- Vertical shaft of a mower rotor: belt pulley at the top, knife carrier at the bottom. 28 N m at 3000 r/min.
- Datum: the carrier's upper face, heights upward.
- Carrier: 10 mm plate with a 25.3 mm centre hole, held by four M10 bolts from below on a 54 mm circle.
- Two 6205 bearings (25 × 52 × 15) in a housing from 22.5 to 108.5 mm, with a spacer between their inner rings.
- Pulley: bore 25 mm, from 112.5 to 147.5 mm, key 8 × 7 × 25. An M10 bolt and washer at the top clamp pulley, spacers and inner rings together.
- Belt pull: about 0.7 kN, up to 137.5 mm high.
- Worst case: a knife breaks off and leaves 5.4 kN turning 17 mm below the datum.
- Grass, water, stone strikes. 600 a year.

A lost knife governs, not the belt. From its line of action to the lower bearing's middle is 47 mm, so the shaft sees 5.4 kN × 47 mm = 254 N m. At the bearings' 25 mm diameter that is 165 MPa, which C45 carries. The belt adds little: 0.7 kN × 36.5 mm is 26 N m at the upper bearing.

The spindle is turned from bar in one piece, so no joint lies between flange and shaft. The flange is 76 mm in diameter and 14 mm thick, which gives the four M10 threads their full length. An 8 mm long pilot below it centres the carrier.

Above the flange a 33 mm neck, with a 3 mm radius at its foot, ends in the shoulder for the lower inner ring at 22.5 mm. From there the shaft is 25 mm throughout, with a light press fit for the rings.

It stops at 147 mm, 0.5 mm below the pulley's top, so that the end washer clamps the stack and not the shaft. The key seat is 4 mm deep.

CAD program (CadQuery, mm):

```python
"""Spindle. The carrier's seat is z = 0."""

import cadquery as cq

KEY = (8, 7)
KEY_SEAT = 4
KEY_L = 25
END_HOLE = (24, 29, 30.5)
CUT_Z = 90
KNIFE_T = 5
KNIFE_STEP = 8
KNIFE_PLAY = 0.5
CARRIER_T = 10
CARRIER_PCD = 54
CARRIER_Z = CUT_Z + KNIFE_STEP + KNIFE_T + KNIFE_PLAY
SPINDLE_Z, SPINDLE_FLANGE, SPINDLE_PILOT, SHAFT_D, SHOULDER_D = CARRIER_Z + CARRIER_T, (76, 14), 8, 25, 33
HOUSING_Z = 136
GROOVE_PITCH = 15
GROOVE_EDGE = 10
PULLEY_Z = 226
PULLEY_L = GROOVE_PITCH + 2 * GROOVE_EDGE


def key_seat(diameter, z, length, width=KEY[0], depth=KEY_SEAT):
    return (
        cq.Workplane("YZ", origin=(diameter / 2 - depth, 0, z))
        .slot2D(length, width, 90)
        .extrude(depth)
    )


def tapped_end(z, way):
    """An M10 hole in a shaft's end, as points from the mouth to the drill's tip."""
    full, core, tip = (z + way * depth for depth in END_HOLE)
    return [(5, z), (5, full), (4.25, full), (4.25, core), (0, tip)]


SPINDLE_KEY = PULLEY_Z + PULLEY_L / 2 - 1 - SPINDLE_Z

r, big, neck, flange = SHAFT_D / 2, SPINDLE_FLANGE[0] / 2, SHOULDER_D / 2, SPINDLE_FLANGE[1]
shoulder, top = HOUSING_Z - SPINDLE_Z, PULLEY_Z + PULLEY_L - 0.5 - SPINDLE_Z

neck_root = cq.selectors.BoxSelector(
    (-neck - 0.5, -neck - 0.5, flange - 0.1), (neck + 0.5, neck + 0.5, flange + 0.1), boundingbox=True
)
carrier_holes = (
    cq.Workplane("XY")
    .polarArray(CARRIER_PCD / 2, 45, 360, 4)
    .circle(10 / 2)
    .extrude(flange)
)

result = (
    cq.Workplane("XZ")
    .polyline([(0, -SPINDLE_PILOT), (r - 1, -SPINDLE_PILOT), (r, 1 - SPINDLE_PILOT), (r, 0), (big, 0), (big, flange), (neck, flange), (neck, shoulder), (r, shoulder),
               (r, top - 1), (r - 1, top), *tapped_end(top, -1)])
    .close()
    .revolve(360, (0, 0, 0), (0, 1, 0))
    .edges(neck_root)
    .fillet(3)
    .cut(key_seat(SHAFT_D, SPINDLE_KEY, KEY_L))
    .cut(carrier_holes)
)
```
